On the right end of a toy robot's axle, a loose wheel must be driven forward only, by a nylon pawl 0.8 mm thick and 3.1 mm wide that slides 0.7 mm across the axle and catches in a ring of teeth inside the wheel. The piece that takes the pawl round sits on the axle's knurled 1.2 mm tip, which is 1.1 mm long; from the step where the tip begins, the floor of the tooth ring lies 0.9 mm inward, the teeth leave an opening 6.1 mm across, and the wheel's cover stands 1.35 mm outward. It must also keep the wheel on the axle, carry 4 mN m and clear a gate stub 0.7 mm wide in the middle of one of the pawl's flanks, whichever way round the pawl lies; 200,000 are needed a year.

Acetal slides easily on the nylon pawl and can be moulded with all its features from two sides. The piece is a disc 5.8 mm across, 0.15 mm clear of the teeth all round, and 1.1 mm thick to use the whole tip. Its 1.16 mm hole is pressed on the knurl until the disc meets the step, which leaves 0.25 mm to the cover.

Two lugs, 0.8 mm high, stand on the inner side with a 3.2 mm way between them. They guide the pawl with 0.1 mm of play. They end 0.1 mm above the floor of the ring, so the wheel can turn but cannot come off. At 4 mN m the pawl's nose, about 3.1 mm out, is loaded with 1.3 N.

Each lug has a pocket 2 mm long and 0.6 mm deep. It gives the gate stub room over the whole stroke, and having two lets the pawl go in either way round.

CAD program (CadQuery, mm):

```python
"""Pawl carrier. Pressed on the axle's tip with z = 0 against the step, it keeps the wheel on; the pawl slides between its two lugs."""

import cadquery as cq

GATE_ROOM = 0.6  # clear of the stub that a gate leaves
PLAY = 0.1
PRESS = 0.04
AXLE_TIP_D = 1.2
PAWL_T = 0.8
PAWL_HALF = 1.55
PAWL_STROKE = 0.7
PAWL_GATE = 0.7
CARRIER_D = 5.8
CARRIER_T = 1.1

lug_ends = cq.Workplane("XY", origin=(0, 0, -PAWL_T))

channel = lug_ends.rect(2 * CARRIER_D, 2 * PAWL_HALF + PLAY).extrude(PAWL_T)

# pockets clear the pawl's gate over its stroke, whichever way round it lies
pockets = (
    lug_ends.rarray(1, 2 * PAWL_HALF + GATE_ROOM - 0.2, 1, 2)
    .rect(PAWL_GATE + PAWL_STROKE + GATE_ROOM, GATE_ROOM + 0.3)
    .extrude(PAWL_T + GATE_ROOM / 2)
    .edges("|Z")
    .fillet(0.2)
)

carrier = (
    lug_ends.circle(CARRIER_D / 2)
    .extrude(PAWL_T + CARRIER_T)
    .cut(channel)
    .cut(pockets)
    .faces(">Z")
    .workplane(origin=(0, 0, 0))
    .hole(AXLE_TIP_D - PRESS)
)

result = carrier
```
